Inside the piston of a magnetic rodless cylinder, this part lines up and clamps an 18 mm stack of ring magnets (3.65 mm bore) and steel pole rings (3.55 mm bore) between two piston ends. From the face on the stack, each piston end has a 3.55 mm pilot hole 1.9 mm deep, then an M3 thread to 7.7 mm. The ends are tightened to 0.25 N m, and the magnets pass a rated 53.9 N along the axis. The part must not lead magnetism from pole to pole. It works in filtered air from -10 to 60 °C; 10,000 are made a year.

Ordinary steel through the middle would short the magnets, so I choose stainless 303, which is close to non-magnetic and cuts cleanly. Bright bar already has the 3.5 mm diameter that slides in the pole rings with 0.05 mm of play; only the ends are turned and threaded.

The plain body is 21.2 mm long. It passes through the stack and 1.6 mm into each piston end, which centres them. Their pilot holes are 1.9 mm deep. Even with the shaft screwed home in one end, 0.6 mm stays free at the other, so the clamp always lands on the stack.

Each end then has a 1 mm relief and 4 mm of M3 thread. The relief, 2.3 mm across, is the weakest section. The clamp is about 0.25 / (0.2 x 0.003) = 417 N, and over 4.15 mm² that makes 100 MPa. The 53.9 N from the magnets would add 13 MPa at most. Tightening also twists the relief: about half the torque, 0.13 N m, goes through the thread, and 16 x 130 / (π x 2.3³) makes 54 MPa of shear. Together that is √(113² + 3 x 54²) = 147 MPa, and even soft 303 bears 190 MPa before it yields.

The model, in CadQuery:

```python
"""Piston shaft."""

import cadquery as cq

EDGE = 0.3  # usual chamfer and lead-in
M3 = 3
MAGNETS, MAGNET_T, YOKE_T = 3, 4, 1.5
SHAFT_D, SHAFT_PILOT_L = 3.5, 1.6
SHAFT_RELIEF_D, SHAFT_RELIEF_W, SHAFT_THREAD_L = 2.3, 1, 4
SHAFT_CHAMFER = 0.35
STACK_PITCH = MAGNET_T + YOKE_T
STACK_L = MAGNETS * STACK_PITCH + YOKE_T
SHAFT_BODY_L = STACK_L + 2 * SHAFT_PILOT_L

half = (
    cq.Workplane("XY")
    .circle(SHAFT_D / 2)
    .extrude(SHAFT_BODY_L / 2)
    .faces(">Z")
    .edges()
    .chamfer(EDGE)
    .faces(">Z")
    .workplane()
    .circle(SHAFT_RELIEF_D / 2)
    .extrude(SHAFT_RELIEF_W)
    .faces(">Z")
    .workplane()
    .circle(M3 / 2)
    .extrude(SHAFT_THREAD_L)
    .faces(">Z")
    .edges()
    .chamfer(SHAFT_CHAMFER)
)
shaft = half.union(half.mirror("XY"), clean=False)

result = shaft
```
